At the surface an ocean float pumps air into a flat bladder under its hull, to lift its antenna. This is the lower of the bladder's two skins; the upper one will copy its outline and carry the air inlet, 40 mm from the axis. Heights count from the seam between them.

- Together they hold at least 200 ml, and then the pressure must rise sharply, so that the pump knows when to stop.
- The pump stops at 0.1 bar over the sea, but could reach 0.8 bar.
- When vented it must fold flat under about 0.3 bar.
- An oil neck with its clamp passes through the centre, reaching 13 mm from the axis.
- The bladder goes in through a 204 mm opening.
- Another bladder lies 20 mm below the seam.
- Four years in sea water. 720 a year.

A plain pillow keeps growing as it is blown, so its pressure says little about its volume. Round tubes are already at their fullest shape, and can then grow only by stretching. I mould half of two rings, at 40 and 76 mm radius with a 20 mm bore. The finished pair holds pi x 10² x 2 pi x (40 + 76) = 229 ml, plus a little in the links.

The inlet feeds only the inner ring, so four links of 6 mm bore lead on to the outer one. The skin is 2 mm of nitrile rubber. At 0.8 bar the wall carries 0.08 MPa x 10 / 2 = 0.4 MPa, and it is thin enough to fold when vented, which a test must confirm.

Flat lands round and between the rings give the seam 12 mm or more to bond on. The outside is 196 mm, to pass the opening, and the centre hole is 30 mm. The rings reach 12 mm below the seam. The shape has no undercut, so it is compression moulded.

CAD program (FreeCAD, mm):

```python
"""Air bladder bottom, drawn upside down: z = 0 is the seam, and +z points down in the float."""

import FreeCAD as App
import Part
from FreeCAD import Vector

AIR_PORT_AT = (40, 75)
BLADDER_D = 196
BLADDER_SKIN = 2
AIR_RINGS_R, AIR_RING_BORE, AIR_LINK_BORE, AIR_LINKS = (AIR_PORT_AT[0], 76), 20, 6, 4
AIR_HOLE_D = 30

ORIGIN = Vector(0, 0, 0)
X, Y, Z = Vector(1, 0, 0), Vector(0, 1, 0), Vector(0, 0, 1)


def half_disc(center, across, radius):
    """Upper half of an upright disc, with its flat side along the unit vector across."""
    start = center - across * radius
    end = center + across * radius
    arc = Part.Arc(start, center + Z * radius, end)
    return Part.Face(Part.Wire([arc.toShape(), Part.LineSegment(end, start).toShape()]))


def air_rings(lift):
    """Half of the air bladder's two rings and of the narrow links that stay open between them: their room (lift 0), or their outside (lift = the skin)."""
    inner, outer = AIR_RINGS_R
    rings = [
        half_disc(Vector(radius, 0, 0), X, AIR_RING_BORE / 2 + lift).revolve(ORIGIN, Z, 360)
        for radius in AIR_RINGS_R
    ]
    link = half_disc(Vector(inner, 0, 0), Y, AIR_LINK_BORE / 2 + lift).extrude(X * (outer - inner))
    links = [link.rotated(ORIGIN, Z, 360 * (k + 0.5) / AIR_LINKS) for k in range(AIR_LINKS)]
    return rings[0].multiFuse(rings[1:] + links).removeSplitter()


part = Part.makeCylinder(BLADDER_D / 2, BLADDER_SKIN)
part = part.cut(Part.makeCylinder(AIR_HOLE_D / 2, BLADDER_SKIN))
part = part.fuse(air_rings(BLADDER_SKIN)).removeSplitter()
part = part.cut(air_rings(0))

result = part.removeSplitter()
Part.show(result)
```
